- The block between a prosthetic socket and the leg. It houses the sliding latch that holds the liner's pin.
- Datum: where the latch's axis (x) crosses the pin's axis (z).
- Socket fitting on top at z = 10, with a centring spigot 15.85 mm wide and 1.7 mm long. Adapter plate, 50 mm square, below at z = −10. Both are hollowed where they face the block: the fitting by a ring from 18 to 41 mm in diameter, the plate by a round dish 42.5 mm wide.
- Four M6 screws pass through, on a 36 mm square.
- Pin: 7 mm, right through.
- Latch: 13.9 mm in diameter, with its shoulder at x = −15.5 and its end at 18.5. It slides 2 mm toward +x and must stop there.
- A bush with an M16 × 1 thread enters from −x and ends at the latch's shoulder.
- Two M8 × 16 set screws at x = ±9 come from −y and bear near a flat on the latch at y = −6, to stop it turning.
- Load: 1,470 N and 205 N m through the block, and 180 N from the latch.
- Sweat and damp; low mass. 1,500 needed yearly.

The screws clamp this block at its corners and rim, where the fitting and the plate are flat, so it works mostly in compression and can be light. Its middle is not backed from below. I mill it from 7075 aluminium, 46 mm square and 20 mm high, with 5 mm corner radii, and clear-anodise it.

The latch runs in a 14 mm reamed bore that ends at x = 20.5. That floor is the stop for its 2 mm of travel and leaves a 2.5 mm end wall. The M16 × 1 thread is 8 mm deep from the side face, which brings the bush just to the latch's shoulder. The guide screws' threads break into the latch bore beside the pin hole, so the screws can reach the flat.

The top recess is 16 mm wide and 2 mm deep. Only 1 mm of metal is left between it and the latch bore, so it can't go deeper.

Behind the latch a pocket of 24 × 11 mm, 18 mm deep, takes out about 13 g. It keeps 2.8 mm to the bore and 2.2 mm to the outside.

CAD program (CadQuery, mm):

```python
"""Lock housing."""

import cadquery as cq

FOUR_HOLE = 36
LOCK_W, LOCK_H, LOCK_R = 46, 20, 5
LOCK_GUIDE_X = 9
LOCK_POCKET, LOCK_POCKET_Y, LOCK_POCKET_DEPTH = (24, 11, 3.5), 15.3, 18
LATCH_BORE, LATCH_FLOOR_X, LATCH_SHOULDER_X = 14, 20.5, -15.5
BUSH_D = 16
ANCHOR_PILOT_D, ANCHOR_PILOT_H = 16, 2
PIN_D = 7
CLEARANCE_HOLE = {1.6: 1.8, 2.5: 2.9, 3: 3.4, 5: 5.5, 6: 6.6}
SIDES = (1, -1)


def tapped(d, depth, pitch, beyond=2.5):
    """The steps of a blind thread, with the core hole some pitches deeper."""
    return (d, depth), (d - pitch, depth + beyond * pitch)


GUIDE_HOLES = [(side * LOCK_GUIDE_X, 0) for side in SIDES]
BUSH_THREAD_L = LATCH_SHOULDER_X + LOCK_W / 2 + 0.5

housing = (
    cq.Workplane("XY")
    .box(LOCK_W, LOCK_W, LOCK_H)
    .edges("|Z")
    .fillet(LOCK_R)
    .faces(">Z")
    .workplane(origin=(0, 0, 0))
    .rect(FOUR_HOLE, FOUR_HOLE, forConstruction=True)
    .vertices()
    .hole(CLEARANCE_HOLE[6])
    .faces(">Z")
    .workplane(origin=(0, 0, 0))
    .cboreHole(PIN_D + 0.2, ANCHOR_PILOT_D, ANCHOR_PILOT_H)
)

for d, depth in (*tapped(BUSH_D, BUSH_THREAD_L, 1, 2), (LATCH_BORE, LATCH_FLOOR_X + LOCK_W / 2)):
    housing = housing.faces("<X").workplane(origin=(0, 0, 0)).hole(d, depth)

housing = (
    housing.faces("<Y")
    .workplane(origin=(0, 0, 0))
    .pushPoints(GUIDE_HOLES)
    .hole(8, LOCK_W / 2 - 4)
)

pocket_l, pocket_w, pocket_r = LOCK_POCKET
pocket = (
    cq.Workplane("XY", origin=(0, LOCK_POCKET_Y, LOCK_H / 2 - LOCK_POCKET_DEPTH))
    .box(pocket_l, pocket_w, LOCK_POCKET_DEPTH, centered=(True, True, False))
    .edges("|Z")
    .fillet(pocket_r)
)

result = housing.cut(pocket)
```
